This box holds a grating monochromator's optics in register and dark; 1,000 a year. Coordinates run from the entrance slit's centre, x along the light, z up. The exit slit is at (76.2, 76.2), facing +y; each slit's fittings take two M4 screws, 38 mm apart and level. The steel bed lies at z -23, with M3 threads at (21, 82), (36, -65) and (140, 21). A lid plate, 129 mm square and centred on (67.5, 8.7), lies at z 20 on four M3 screws at ±59 mm and 3 mm dowels at (15.5, -50.3) and (126.5, 60.7). Two mirror mounts, backs at x 123.8 and y -47.6, are each drawn outwards by three M3 countersunk screws against 42 N: at y -13.1, z 0 and y 6.9, z ±9; and at x 89.3, z 0 and x 69.3, z ±9. No light may pass directly between either slit and the grating at (43.7, 32.5).

The mirrors must keep their places while their screws pull on the walls, so I want one stiff box instead of folded sheet. A gravity die suits 1,000 castings a year: it costs less than a pressure die and repeats better than sand.

Draft of 1.5 degrees inside and out makes the walls 4 mm thick at the rim and 6 mm at the floor, which is itself 4 mm. Three ears carry the box, each on a foot 1 mm proud of the underside. Three points can't rock, so the bed doesn't twist the optics.

The port faces stand about 2.5 mm proud at beam height, so a cutter can face them without touching the wall. Corner pillars take the lid's screws, and two are widened for the dowels. Two cast baffles, 3.5 mm thick at the top, block the direct way between slits and grating. Feet, rim and ports are milled, the mirrors' screw holes are drilled in a jig, and the box is painted matt black.

The part in build123d (millimetres):

```python
"""Housing. The brief's zero, the entrance slit's centre, lies here at (-6, -76, 60); the axes run the same way."""

from math import cos, radians, sin, tan
from build123d import *

def radial(r, angle):
    return Vector(r * cos(radians(angle)), r * sin(radians(angle)))


def slope(angle):
    return tan(radians(angle))


def at(place, z):
    return Pos(Vector(place).X, Vector(place).Y, z)


UP, DOWN = (Align.CENTER, Align.CENTER, Align.MIN), (Align.CENTER, Align.CENTER, Align.MAX)
CUT = Mode.SUBTRACT
PIN_D = 3
PIN_L = 12
BED_Z = 34
BED_T = 3
FLOOR = BED_Z + BED_T
BEAM = 60
FOCAL = 100
THROW = 65
FOLD = 30
ENTRANCE = Vector(-6, -76)
COLLIMATOR = ENTRANCE + radial(FOCAL, 0)
GRATING = COLLIMATOR + radial(THROW, 180 - FOLD)
FOCUSER = GRATING + radial(THROW, -2 * FOLD)
EXIT = FOCUSER + radial(FOCAL, 90)
MIRRORS = [at(p, BEAM) * Rot(0, 0, turn) for p, turn in ((COLLIMATOR, 180 - FOLD / 2), (FOCUSER, 90 + FOLD / 2))]
PORTS = [Plane((ENTRANCE.X, ENTRANCE.Y, BEAM), x_dir=(0, 1, 0), z_dir=(-1, 0, 0)), Plane((EXIT.X, EXIT.Y, BEAM), x_dir=(-1, 0, 0), z_dir=(0, 1, 0))]
OPTIC_T = 6
PORT_D = 10
PORT_SCREWS = 38
FLANGE_D = 45
BOX = 129
BOX_R = 6
BOX_T = 4
BOX_DRAFT = 1.5
BOX_TOP = 80
BOX_FLOOR = 42
EAR_Z = 43
STOCK = 1
MIRROR_ROOM = 32
BOX_AT = Vector(COLLIMATOR.X + MIRROR_ROOM - BOX / 2, FOCUSER.Y - MIRROR_ROOM + BOX / 2)
BOX_SCREWS = [BOX_AT + Vector(x, y) for x in (-59, 59) for y in (-59, 59)]
DOWEL_OFFSET = 7
DOWELS = [BOX_SCREWS[0] + Vector(DOWEL_OFFSET, 0), BOX_SCREWS[3] - Vector(0, DOWEL_OFFSET)]
EAR_HOLE, EARS = 3.8, [(15, 6), (30, -141), (134, -55)]
MOUNT_SCREWS = [(11.5, 0), (-8.5, -9), (-8.5, 9)]
COUNTERSINK = 6.7
MOUNTS = [m * Rot(flip, 0, 0) * Pos(-OPTIC_T, 0) * Rot(0, 0, FOLD / 2) for m, flip in zip(MIRRORS, (0, 180))]
MOUNT_WALL = MIRROR_ROOM - OPTIC_T * cos(radians(FOLD / 2))
HEAD_SEAT = MOUNT_WALL + (BOX_TOP + STOCK - BEAM - MOUNT_SCREWS[2][1]) * slope(BOX_DRAFT)
ADJUSTERS = [m * Pos(-HEAD_SEAT, y, z) * Rot(0, -90, 0) for m in MOUNTS for y, z in MOUNT_SCREWS]


def housing_casting():
    """Gravity die casting, parted at its underside, with stock on rim, ports and feet."""
    under, top = FLOOR + 1, BOX_TOP + STOCK
    with BuildPart() as box:
        for place, size, r in ((BOX_AT, (BOX, BOX), BOX_R), (ENTRANCE + radial(3 - STOCK, 0), (6, FLANGE_D + 3), 1), (EXIT - radial(3 - STOCK, 90), (FLANGE_D + 3, 6), 1)):
            with BuildSketch(Plane.XY.offset(under)):
                with Locations(place):
                    RectangleRounded(*size, r)
                offset(amount=(top - under) * slope(BOX_DRAFT))
            extrude(amount=top - under, taper=BOX_DRAFT)
        for place, turn in zip(EARS, (0, 180, -90)):
            with BuildSketch(Plane.XY.offset(under)):
                with Locations(Pos(place) * Rot(0, 0, turn) * Pos(0, -2)):
                    RectangleRounded(16, 18, 6)
            extrude(amount=EAR_Z + STOCK - under, taper=3)
            with Locations((*place, under)):
                Cone(5, 6, 1 + STOCK, align=DOWN)
        with BuildPart(mode=CUT) as room:
            with BuildSketch(Plane.XY.offset(top)) as plan:
                with Locations(BOX_AT):
                    Rectangle(BOX - 2 * BOX_T, BOX - 2 * BOX_T)
                with Locations(*BOX_SCREWS[1:3]):
                    Circle(4.5, mode=CUT)
                with Locations(Pos(BOX_SCREWS[0]), Pos(BOX_SCREWS[3]) * Rot(0, 0, 90)):
                    SlotCenterToCenter(2 * DOWEL_OFFSET, 9, mode=CUT)
                with Locations(Pos(ENTRANCE + Vector(12.5, 11)), Pos(EXIT - Vector(11, 12.5)) * Rot(0, 0, 90)):  # baffles hide the grating from both slits
                    SlotOverall(24, 3.5, mode=CUT)
                fillet([v for v in plan.vertices() if max(map(abs, Vector(v) - BOX_AT)) > BOX / 2 - BOX_T - 0.1], 3)
            extrude(amount=BOX_FLOOR - top, taper=BOX_DRAFT)
            fillet(room.edges().group_by(Axis.Z)[0], 1.5)
    return box.part


with BuildPart() as box:
    add(housing_casting())
    split(bisect_by=Plane.XY.offset(FLOOR))
    split(bisect_by=Plane.XY.offset(BOX_TOP), keep=Keep.BOTTOM)
    with Locations(*PORTS):
        Box(FLANGE_D + 8, 60, 5, align=UP, mode=CUT)
        Hole(PORT_D / 2, 12)
        with GridLocations(PORT_SCREWS, 0, 2, 1):
            Hole(2, 12)
    with Locations(*ADJUSTERS), Locations((0, 0, STOCK)):
        CounterSinkHole(1.7, COUNTERSINK / 2 + STOCK, 2 * BOX_T, 90)
    with Locations(*[at(p, BOX_TOP) for p in DOWELS]):
        CounterBoreHole(PIN_D / 2 - 0.1, PIN_D / 2, PIN_L / 2, PIN_L / 2 + 1)
    with Locations(*[(*p, EAR_Z + STOCK) for p in EARS]):
        CounterBoreHole(EAR_HOLE / 2, 5, STOCK, 10)
    with Locations(*[Pos(p.X, p.Y, BOX_TOP) for p in BOX_SCREWS]):
        Hole(1.5, 8)
        Hole(1.25, 11)

result = box.part
```
